The door of a machine's electrical cabinet is a flat steel sheet, 1,040 x 590 x 3 mm. Latches and hinges hold it 898 mm apart, and a foam seal pushes each half of its height out with about 0.25 N per mm of width. Left alone it bows and lets dust in. Two stiffeners are to be added, 240 a year.

- Place: inside the door, lying across it, 205 mm above and below the middle of the opening.
- The opening is 790 mm wide and 450 mm high, and the closed door's stiffeners stand in it. They must swing through freely.
- Free depth behind the door: 25 mm.
- The seal is squeezed from 6 to 4 mm. The door may bow by 1 mm at most.
- The door is coated after they are on.

Half the door, 295 x 3 mm, has a second moment of only 664 mm⁴ and would bow about 15 mm over 898 mm. Depth is what helps, so the rib is a flat bar standing on edge, 20 mm deep and 5 mm thick. Together with its half of the door it reaches some 15,900 mm⁴, 24 times as much. Over the whole 898 mm, such a bar would cut the bow to about 0.6 mm. But it has to end inside the opening, 138 mm short of where the hinges hold the door and 30 mm short of where the latches do, and the bare sheet there adds some 0.35 mm. The bow comes to about 0.97 mm, which is within the 1 mm allowed but leaves almost nothing in hand. The seal stays squeezed.

S235 flat bar is sawn to length and welded to the sheet, so no screw heads or holes break the door's face. It needs no other work.

The length of 730 mm leaves 30 mm to the opening at each end, room for the door's swing. At 205 mm from the middle, the bar's edge is 17.5 mm from the opening's upper or lower edge. The depth of 20 mm leaves 5 mm to the wiring.

The part in CadQuery (millimetres):

```python
"""Door rib."""

import cadquery as cq

WINDOW = (790, 450)

# A length of flat bar: along x, centred on the origin.
w = 5
h = 20
length = WINDOW[0] - 60

result = cq.Workplane("XY").box(length, w, h)
```
